- Purpose: carries torque from a belt pulley to a hollow reducer in a robot's forearm drive, with cables passing through it.
- Datum: end face of the reducer's input; lengths run toward the pulley.
- Reducer input: 36 mm bore, 62 mm outside, six M4 threads on a 52 mm circle.
- Bearing: 40 × 52 × 7 mm, from 233 to 240 mm. Its outer ring floats.
- Pulley: 18 mm wide from 241.5 mm, gripped by taper rings of 35 mm bore, which squeeze the tube with about 25 MPa. A standing cover begins at 268.5 mm.
- Inside: a cable liner, 25 mm across, that turns at another speed.
- Outside: a standing guard of 53 mm bore, from 33 to 233 mm.
- Up to 3,333 rpm, 6.3 N m at peak, and 350 N of belt pull across the pulley.
- It starts and stops constantly, so inertia counts.
- 300 a year.

The neighbours' diameters govern here. A 29 mm bore leaves 2 mm round the liner. At the pulley seat that leaves a wall of 3 mm, where the rings' 25 MPa gives 2 × 25 × 17.5² / (17.5² - 14.5²) = 160 MPa. 6061-T6 yields at about 240, so it suffices, and it keeps the inertia low. I turn the whole piece from 6061 bar, so that both ends can run true.

At the reducer a 4 mm spigot centres the tube in the 36 mm bore, and a flange 62 mm across and 6 mm thick takes six M4 screws. The body is 42.5 mm across. That makes a shoulder for the bearing, clears the screw heads by over 1 mm and the guard by 5 mm.

After the 40 mm journal the tube steps down to 35 mm. The pulley stops against that step. The seat has no keyway, which at the standard depth of 5 mm would cut through its wall.

The model, in CadQuery:

```python
"""Drive tube. z runs toward the pulley; the datum, the end face of the reducer's input, lies at z = -185."""

import cadquery as cq

PLAY = 0.04  # of a located spigot, off the shaft
LEAD = 0.6  # lead-in chamfer of the bearing's and the pulley's seats
CLEAR = {3: 3.4, 4: 4.5, 5: 5.5, 6: 6.6, 8: 9, 10: 11, 16: 18}
J4_SEAT = -224
J4_PLATE_X = 45
J4_PLATE_T = 10
DRIVE_D = 40
DRIVE_BORE = 29
GUARD_SUNK = 3
LOCK_RINGS = (35, 40, 7)
ROLL_PULLEY_W = 18
J4_INPUT = (36, 62, 52, 4, 39)

J4_INPUT_X = J4_SEAT + J4_INPUT[4]
J4_BEARING_X = J4_PLATE_X + GUARD_SUNK
GUIDE_X = J4_PLATE_X + J4_PLATE_T
ROLL_PULLEY_X, PULLEY_SEAT = GUIDE_X + 1.5, LOCK_RINGS[0] - 0.02
DRIVE_END = ROLL_PULLEY_X + ROLL_PULLEY_W + 1.5

SPIGOT_R = (J4_INPUT[0] - PLAY) / 2
FLANGE_R = J4_INPUT[1] / 2
BODY_R = (DRIVE_D + 2.5) / 2
BEARING_R = (DRIVE_D + 0.01) / 2
PULLEY_R = PULLEY_SEAT / 2

# (radius, z) corners of the half section
DRIVE_TUBE = [
    (DRIVE_BORE / 2, J4_INPUT_X - 4),
    (SPIGOT_R - 0.4, J4_INPUT_X - 4),
    (SPIGOT_R, J4_INPUT_X - 4 + 0.4),
    (SPIGOT_R, J4_INPUT_X),
    (FLANGE_R, J4_INPUT_X),
    (FLANGE_R, J4_INPUT_X + 6 - 0.4),
    (FLANGE_R - 0.4, J4_INPUT_X + 6),
    (BODY_R, J4_INPUT_X + 6),
    (BODY_R, J4_BEARING_X),
    (BEARING_R, J4_BEARING_X),
    (BEARING_R, ROLL_PULLEY_X - LEAD),
    (BEARING_R - LEAD, ROLL_PULLEY_X),
    (PULLEY_R, ROLL_PULLEY_X),
    (PULLEY_R, DRIVE_END - LEAD),
    (PULLEY_R - LEAD, DRIVE_END),
    (DRIVE_BORE / 2, DRIVE_END),
]

tube = (
    cq.Workplane("XZ")
    .polyline(DRIVE_TUBE)
    .close()
    .revolve(360, (0, 0), (0, 1))
    .copyWorkplane(cq.Workplane("XY", origin=(0, 0, J4_INPUT_X + 6)))
    .polarArray(J4_INPUT[2] / 2, 0, 360, 6)
    .hole(CLEAR[4], 7)
)

result = tube
```
